This housing is the cylinder and frame of a three-jaw robot gripper, 400 a year. With heights from its rear end, it needs an M20 x 1 shank (nut torque 140 N m), a 30 f7 spigot and a 5 mm dowel at radius 20 for a plate at 28; a 39.9 mm piston, loaded from the jaw end, strokes its foot from 48 to 56.7, with 3 mm seals (lips 1.8 mm wide), 41.1 across when free, centred 16.6 and 55.3 above the foot; three jaws 9.96 thick, 120 degrees apart, turn on 8 m6 x 22 pins (DIN 6325) at 101.5, radius 39.5, their 10 mm tail heads rising from 85.3 to 94 inside the piston; a 45 mm plug, 5 thick, seats at 118.5 under a DIN 472 ring; and a DIN 562 M8 nut below each jaw holds a switch. Loads: 8 bar through two G1/8 ports, 640 N per pin, 2.3 kN on the plug.

The shank sets the material: 140 N m pulls it with about 35 kN, or 132 MPa at the 18.4 mm relief, so I take 7075-T6. It is turned from bar, milled on an indexing head, honed and hard anodised.

The bore is blind, because the piston comes in from the jaw end. Windows from 76.5 to 100.5 let the tails through. A 1.1 mm scallop sinks their edges, so the free lower seal passes them uncut; it runs out at 75 and 102, just short of the working seals' lips.

Flats leave three lugs 25 mm wide. Each pin has about 6 mm in either cheek: a press fit in the far one, a slip fit in the near one, and a 6.5 mm hole for a drift.

The upper port needs a 5.5 mm pad, since 11.1 mm of drilling from the flat would enter the bore. Even from the pad, an end mill must finish the hole flat: it stops 2.4 mm short of the bore, and an ordinary drill's point is 2.6 mm long. The lower port is finished the same way, since that point would leave only 0.4 mm to the well under the bore, and a breakthrough would bypass the throttle. A 13.5 x 4.2 mm undercut below each jaw takes the switch's nut.

The part in CadQuery (millimetres):

```python
"""Body."""

import math
import cadquery as cq

SHANK_D = 20
SHANK_CHAMFER = 1
RELIEF_D, RELIEF_W = 18.4, 2  # thread relief
SPIGOT_D, SPIGOT_H = 29.97, 3  # centring spigot 30 f7
FACE_Z = 28  # mounting face
KEYWAY_W, KEYWAY_DEPTH, KEYWAY_L = 5, 2, 21  # at the rear, for the tab of the shank nut's DIN 5406 MB4 washer
CLOCK_D, CLOCK_DEPTH, CLOCK_R = 5, 8, 20  # 5 H7 in the mounting face, for the ISO 8734 dowel that clocks the gripper
CLOCK_DRILL_D, CLOCK_DRILL_DEPTH = 4.8, 9
LEAD_IN, EDGE = 0.5, 0.3  # chamfers where a piece enters, and on other edges
TOOL_R = 0.5  # in turned inside corners
BARREL_D, BARREL_CHAMFER = 60, 5
LUG_D, LUG_ROOT_Z, LUG_SLOPE, LUG_TOP_Z = 97, 74.5, 20, 123
ROOT_R, LUG_LOWER_R, LUG_UPPER_R, COVE_R = 4, 8, 12, 5
RIM_D, RIM_Z = 50, 129
FLAT = 28  # from the axis to each of the three flats
LUG_W = 25  # over both cheeks
SLOT_W, SLOT_FLOOR = 10.04, 24.7  # takes the jaw above and a sensor below; the anodising closes it by 0.03
NUT_WAY_W, NUT_WAY_H, NUT_WAY_FLOOR, NUT_WAY_TOP_Z = 13.5, 4.2, 23.4, 66
JAWS, FIRST_JAW = 3, 90
JAW_ANGLES = [FIRST_JAW + k * 360 / JAWS for k in range(JAWS)]
FIRST_FLAT, CLOCK_ANGLE = FIRST_JAW + 180 / JAWS, FIRST_JAW + 180
PIVOT_R, PIVOT_Z = 39.5, 101.5
PIN_D = 8
PIN_L = 22
PIN_ENTRY_D = 8.03  # the near cheek: the pin slips through without bending it, and retaining compound locks and seals it there
KNOCK_OUT_D = 6.5  # through the far cheek: its shoulder stops the pin, and a drift drives the pin out
PIN_DRILL_D, PIN_DEPTH, REAMER_SHORT = 7.8, (LUG_W + PIN_L) / 2, 0.5  # the reamer stops short of that shoulder
BORE_D, FLOOR_Z = 40, 48  # blind bore, honed to Ra 0.2
RUN_OUT_D, RUN_OUT_W = 40.6, 2  # for the hone
WELL_D, WELL_Z = 30, 43  # the pilot drill's end, through which the lower port's air gets under the piston
WINDOW_Z, WINDOW_R = (76.5, 100.5), 3.2  # for the jaws' tails
SCALLOP_D, SCALLOP_DEPTH, SCALLOP_RAMP, SCALLOP_Z = 25, 1.1, 2, (WINDOW_Z[0] + 0.5, WINDOW_Z[1] - 0.5)
MOUTH_D, MOUTH_Z, RAMP = 41.6, 115, 1.5  # wider than the free seals, which pass the upper throttle here untouched
SEAT_D, SEAT_Z = 45, 118.5  # the plug's seat
RING_GROOVE_D, RING_GROOVE_W = 47.5, 1.9  # DIN 472 for a 45 bore: 1.85 H13 wide once it is anodised
RING_RAMP = (0.4, 0.7)  # on the groove's lower edge, for the plug's O-ring to pass
PORT_D, PORT_PITCH, PORT_DRILL_D = 9.728, 0.907, 8.8
PORT_THREAD_L, PORT_DEPTH = 7.4, 11.1  # full thread to ISO 16030, and the drilled depth
PORT_TAP_L = PORT_THREAD_L + 2.5 * PORT_PITCH  # with the tap's lead
PAD_D, PAD_H = 17, 5.5  # gives the upper port its depth outside the bore's wall
THROTTLE_D, THROTTLE_RISE, THROTTLE_DEPTH = 1.2, 3.5, 13.5  # holds the piston to about 0.12 m/s; above the port's axis
PORTS = {"open": (FLAT, 41), "close": (FLAT + PAD_H, 112.5)}  # from the axis to the sealing face, and height
FLANGE_T = 5
RING_Z = SEAT_Z + FLANGE_T


def polar(radius, angle, about=(0, 0)):
    return about[0] + radius * math.cos(math.radians(angle)), about[1] + radius * math.sin(math.radians(angle))


def half_section(corners):
    """Half the section of a turned piece, through corners (r, z) or (r, z, radius)."""
    points = [c[:2] for c in corners]
    section = cq.Sketch().polygon([*points, points[0]]).reset()
    for x, y, radius in (c for c in corners if len(c) == 3):
        section = section.vertices(cq.selectors.NearestToPointSelector((x, y, 0))).fillet(radius).reset()
    return section


def radial_plane(angle, distance):
    """Faces outward at that angle round the axis; its y is the gripper's z."""
    return cq.Plane(origin=(*polar(distance, angle), 0), xDir=(*polar(1, angle + 90), 0), normal=(*polar(1, angle), 0))


def pivot_plane(angle):
    """The middle plane of the jaw at that angle: origin on the pivot, x outward, y up."""
    return cq.Plane(origin=(*polar(PIVOT_R, angle), PIVOT_Z), xDir=(*polar(1, angle), 0), normal=(*polar(1, angle - 90), 0))


SHOULDER_Z = FACE_Z - SPIGOT_H
LUG_CORNER_Z = LUG_ROOT_Z + (LUG_D - BARREL_D) / 2 * math.tan(math.radians(LUG_SLOPE))
CREASE_R = (FLAT - LUG_W / 2 * math.sin(math.pi / JAWS)) / math.cos(math.pi / JAWS)  # where a cheek meets a flat
FLAT_W = 2 * math.sqrt(CREASE_R ** 2 + (LUG_W / 2) ** 2 - FLAT ** 2)  # from crease to crease
SCALLOP_OFFSET = (BORE_D - SCALLOP_D) / 2 + SCALLOP_DEPTH  # from the gripper's axis to a scallop's
BODY_OUTSIDE = [
    (SHANK_D / 2 - SHANK_CHAMFER, 0), (SHANK_D / 2, SHANK_CHAMFER), (SHANK_D / 2, SHOULDER_Z - RELIEF_W),
    (RELIEF_D / 2, SHOULDER_Z - RELIEF_W), (RELIEF_D / 2, SHOULDER_Z),
    (SPIGOT_D / 2 - LEAD_IN, SHOULDER_Z), (SPIGOT_D / 2, SHOULDER_Z + LEAD_IN), (SPIGOT_D / 2, FACE_Z, TOOL_R),
    (BARREL_D / 2 - BARREL_CHAMFER, FACE_Z), (BARREL_D / 2, FACE_Z + BARREL_CHAMFER), (BARREL_D / 2, LUG_ROOT_Z, ROOT_R),
    (LUG_D / 2, LUG_CORNER_Z, LUG_LOWER_R), (LUG_D / 2, LUG_TOP_Z, LUG_UPPER_R), (RIM_D / 2, LUG_TOP_Z, COVE_R),
    (RIM_D / 2, RIM_Z - EDGE), (RIM_D / 2 - EDGE, RIM_Z),
]
BODY_BORE = [
    (SEAT_D / 2 + LEAD_IN, RIM_Z), (SEAT_D / 2, RIM_Z - RAMP),
    (SEAT_D / 2, RING_Z + RING_GROOVE_W), (RING_GROOVE_D / 2, RING_Z + RING_GROOVE_W), (RING_GROOVE_D / 2, RING_Z),
    (SEAT_D / 2 + RING_RAMP[0], RING_Z), (SEAT_D / 2, RING_Z - RING_RAMP[1]), (SEAT_D / 2, SEAT_Z, TOOL_R),
    (MOUTH_D / 2, SEAT_Z), (MOUTH_D / 2, MOUTH_Z), (BORE_D / 2, MOUTH_Z - RAMP), (BORE_D / 2, FLOOR_Z + RUN_OUT_W),
    (RUN_OUT_D / 2, FLOOR_Z + RUN_OUT_W), (RUN_OUT_D / 2, FLOOR_Z), (WELL_D / 2, FLOOR_Z),
]
SCALLOP = [
    (SCALLOP_D / 2 - 1.5 * SCALLOP_DEPTH, SCALLOP_Z[1] + 1.5 * SCALLOP_RAMP), (SCALLOP_D / 2, SCALLOP_Z[1]),
    (SCALLOP_D / 2, SCALLOP_Z[0]), (SCALLOP_D / 2 - 1.5 * SCALLOP_DEPTH, SCALLOP_Z[0] - 1.5 * SCALLOP_RAMP),
]

# Turned blank with its bore
body = (
    cq.Workplane("XZ")
    .placeSketch(half_section([(0, 0), *BODY_OUTSIDE, *BODY_BORE, (WELL_D / 2, WELL_Z), (0, WELL_Z)]))
    .revolve(360, (0, 0, 0), (0, 1, 0))
)

# Three flats, each running out into the cheeks of two lugs
right, left = (FLAT, -FLAT_W / 2), (FLAT, FLAT_W / 2)
flat = (
    cq.Workplane("XY")
    .polyline([right, polar(LUG_D / 2, -180 / JAWS, right), polar(LUG_D / 2, 180 / JAWS, left), left])
    .close()
    .extrude(RIM_Z)
)
for k in range(JAWS):
    body = body.cut(flat.rotate((0, 0, 0), (0, 0, 1), FIRST_FLAT + k * 360 / JAWS))

window = cq.Sketch().rect(SLOT_W, WINDOW_Z[1] - WINDOW_Z[0]).vertices().fillet(WINDOW_R).reset()

for angle in JAW_ANGLES:
    floor = radial_plane(angle, SLOT_FLOOR)
    # Slot for jaw and sensor
    body = body.cut(cq.Workplane(floor).center(0, FACE_Z + RIM_Z / 2).rect(SLOT_W, RIM_Z).extrude(LUG_D / 2))
    # T-slot for the sensor's nut
    body = body.cut(
        cq.Workplane(radial_plane(angle, NUT_WAY_FLOOR))
        .center(0, FACE_Z)
        .slot2D(2 * (NUT_WAY_TOP_Z - FACE_Z) + NUT_WAY_W, NUT_WAY_W, 90)
        .extrude(NUT_WAY_H)
    )
    # Scallop in the bore
    centre = (*polar(SCALLOP_OFFSET, angle), 0)
    body = body.cut(
        cq.Workplane(cq.Plane(origin=centre, xDir=(*polar(-1, angle), 0), normal=(*polar(1, angle + 90), 0)))
        .polyline([(0, SCALLOP[0][1]), *SCALLOP, (0, SCALLOP[-1][1])])
        .close()
        .revolve(360, (0, 0, 0), (0, 1, 0))
    )
    # Window into the bore
    body = body.cut(cq.Workplane(floor).center(0, sum(WINDOW_Z) / 2).placeSketch(window).extrude(-BORE_D / 4))
    # Stepped pin hole through both cheeks
    body = (
        body.copyWorkplane(cq.Workplane(pivot_plane(angle)).workplane(offset=LUG_W / 2))
        .pushPoints([(0, 0)]).cskHole(PIN_ENTRY_D, PIN_ENTRY_D + 2 * EDGE, 90, LUG_W / 2)
        .pushPoints([(0, 0)]).hole(PIN_D, PIN_DEPTH - REAMER_SHORT)
        .pushPoints([(0, 0)]).hole(PIN_DRILL_D, PIN_DEPTH)
        .pushPoints([(0, 0)]).hole(KNOCK_OUT_D, LUG_W + 1)
    )

# Pad for the upper port
pad = (
    cq.Workplane(radial_plane(FIRST_FLAT, FLAT))
    .center(0, PORTS["close"][1])
    .circle(PAD_D / 2)
    .extrude(PAD_H)
    .faces(cq.selectors.DirectionMinMaxSelector(cq.Vector(*polar(1, FIRST_FLAT), 0), True))
    .edges()
    .chamfer(EDGE)
)
body = body.union(pad)

# Air ports, each with a throttle hole into its chamber
for distance, height in PORTS.values():
    body = (
        body.copyWorkplane(cq.Workplane(radial_plane(FIRST_FLAT, distance)))
        .pushPoints([(0, height)]).cskHole(PORT_D, PORT_D + 2 * EDGE, 90, PORT_TAP_L)
        .pushPoints([(0, height)]).hole(PORT_DRILL_D, PORT_DEPTH)
        .pushPoints([(0, height + THROTTLE_RISE)]).hole(THROTTLE_D, THROTTLE_DEPTH)
    )

# Keyway in the shank, and dowel hole in the mounting face
body = body.cut(
    cq.Workplane(radial_plane(FIRST_FLAT, SHANK_D / 2)).slot2D(2 * KEYWAY_L, KEYWAY_W, 90).extrude(-KEYWAY_DEPTH)
)
clock_plane = cq.Plane(origin=(*polar(CLOCK_R, CLOCK_ANGLE), FACE_Z), xDir=(1, 0, 0), normal=(0, 0, -1))
body = (
    body.copyWorkplane(cq.Workplane(clock_plane))
    .pushPoints([(0, 0)]).cskHole(CLOCK_D, CLOCK_D + 2 * EDGE, 90, CLOCK_DEPTH)
    .pushPoints([(0, 0)]).hole(CLOCK_DRILL_D, CLOCK_DRILL_DEPTH)
)

result = body
```
